Turns inside a gate valve without rising, and drives a nut that lifts the gate. Heights are from the lower bearing's thrust face, up positive.

- Lower bush: 22 mm plain bore, 0 to −14. Upper bush: the same bore, 6.2 to 28.2. Their flat faces, 34.5 mm across, take the thrust. Neither bush carries a seal against the stem.
- Nut: Tr20 × 4 left-hand, 22 mm high, its centre travelling from −133.5 to −49.5.
- The top of the pipe's bore lies at −151 and must stay clear.
- Actuator face at 44. Its sleeve takes a 20 mm shaft from 47 to 77 with a 6 × 6 × 28 mm key, and is relieved to 22.5 mm below 48.
- 63 Nm; 15 kN up or down.
- Water at 16 bar and up to 120 °C below, weather above.
- 3,000 a year.

The stem must seal, take thrust and resist water, so it is 420 stainless steel, turned from 35 mm bar. That size allows a 34 × 6 mm thrust collar in one piece with the shaft, with no pin or ring to work loose. The collar has 0.2 mm of end play between the bushes, and the coat under the gland adds to it.

The shank is 21.8 mm. Three grooves with an 18 mm floor take 2.5 mm O-rings, squeezed 20 per cent in the 22 mm bores: one below the collar against the water, two above, the last against the weather.

The thread is 115 mm long, enough for the nut's whole travel, and ends at −147, 4 mm above the bore. A round-cornered relief, 15.3 mm across, gives the threading tool its run-out. Its 184 mm² carry 15 kN at 82 MPa. The 63 Nm add 90 MPa in shear, which makes 175 MPa together (von Mises), about half the yield of 420 even when annealed.

The keyway is 0.04 mm narrower than the key, which holds it tight, and runs out at the stem's end.

The part in CadQuery (millimetres):

```python
"""Stem. Heights are from its lower end: the lower bearing's thrust face, the brief's datum, is at z = 147. RING_Z counts from the bonnet's top, at z = 145."""

from math import radians, tan
import cadquery as cq

FLANGE_D = 200
JOINT_Z = 111
NUT_Z = 57.5
BONNET_H = 78
SEAL_H = 2
COLLAR_D = 34
COLLAR_T = 6
BUSH_FLANGE_T = 4
CORD, RING_ID, RING_GROOVE_W, RING_Z = 2.5, 18, 3.15, (-5, 16, 26)  # the stem's O-rings; the top one keeps the weather out
COLLAR_FOOT = BUSH_FLANGE_T - SEAL_H
STEM_L, SHANK_D, DRIVE_D, DRIVE_L, STEM_CHAMFER = 224, 21.8, 20, 30, 0.8
KEY_W, KEY_L, KEY_DROP, KEY_ANGLE = 6, 28, 0.5, -30
KEYWAY_W, KEYWAY_DEPTH = KEY_W - 0.04, 3.5  # P9, tight on the key
THREAD_D, LEAD, THREAD_DEPTH, THREAD_TIP, THREAD_ANGLE = 20, 4, 2.25, 1.4, 30  # Tr20 x 4 left hand
STEM_TIP_Z = 44
TIP_CHAMFER = 2.5
THREAD_L = 115
RELIEF_L = 14
RELIEF_D = 15.3
RELIEF_R = 1.5
ROOT_D = THREAD_D - 2 * THREAD_DEPTH
AXIS_Z = FLANGE_D / 2
BONNET_Z = AXIS_Z + JOINT_Z
GLAND_Z = BONNET_Z + BONNET_H
STEM_Z = AXIS_Z + STEM_TIP_Z
COLLAR_Z = GLAND_Z + COLLAR_FOOT
THREAD_PHASE = (NUT_Z - STEM_TIP_Z + LEAD / 2 - LEAD * KEY_ANGLE / 360) % LEAD  # the stem's groove meets the nut's tooth


def thread_groove(root, way):
    """One left-hand turn of the trapezoidal groove, starting on +x at z = 0; it opens outward (way 1) or inward (way -1)."""
    deep = THREAD_DEPTH + 0.25
    mouth = THREAD_TIP / 2 + deep * tan(radians(THREAD_ANGLE / 2))
    path = cq.Wire.makeHelix(LEAD, LEAD, root, lefthand=True)
    return (
        cq.Workplane("XZ")
        .polyline([(root, -THREAD_TIP / 2), (root + way * deep, -mouth), (root + way * deep, mouth), (root, THREAD_TIP / 2)])
        .close()
        .sweep(path, isFrenet=True)
    )


def keyway_ends():
    """Heights on the stem of the centres of the key's two round ends."""
    top = STEM_L - KEY_DROP - KEY_W / 2
    return top - KEY_L + KEY_W, top


def make_stem():
    foot, shoulder, c = COLLAR_Z - STEM_Z, STEM_L - DRIVE_L, STEM_CHAMFER
    root, thread, shank, drive = ROOT_D / 2, THREAD_D / 2, SHANK_D / 2, DRIVE_D / 2
    start = THREAD_L + RELIEF_L
    stem = (
        cq.Workplane("XZ")
        .polyline([
            (0, 0), (thread - TIP_CHAMFER, 0), (thread, TIP_CHAMFER), (thread, THREAD_L), (RELIEF_D / 2, THREAD_L), (RELIEF_D / 2, start),
            (shank - c, start), (shank, start + 2 * c), (shank, foot), (COLLAR_D / 2, foot), (COLLAR_D / 2, foot + COLLAR_T),
            (shank, foot + COLLAR_T), (shank, shoulder - c), (drive, shoulder), (drive, STEM_L - c), (drive - c, STEM_L), (0, STEM_L),
        ])
        .close()
        .revolve()
        .edges("%CIRCLE")
        .filter(lambda e: abs(e.radius() - RELIEF_D / 2) < 0.01)
        .fillet(RELIEF_R)
    )
    ring_grooves = (
        cq.Workplane("XZ")
        .pushPoints([((RING_ID + CORD) / 2, GLAND_Z + z - STEM_Z) for z in RING_Z])
        .rect(CORD, RING_GROOVE_W)
        .revolve()
    )
    keyway = (
        cq.Workplane("YZ", origin=(drive - KEYWAY_DEPTH, 0, STEM_L))
        .slot2D(2 * (STEM_L - keyway_ends()[0]) + KEYWAY_W, KEYWAY_W, 90)
        .extrude(KEY_W)
    )
    stem = stem.cut(ring_grooves).cut(keyway)
    groove = thread_groove(root, 1)
    for turn in range(-1, int(THREAD_L / LEAD) + 1):
        stem = stem.cut(groove.translate((0, 0, turn * LEAD + THREAD_PHASE)))
    return stem


result = make_stem()
```
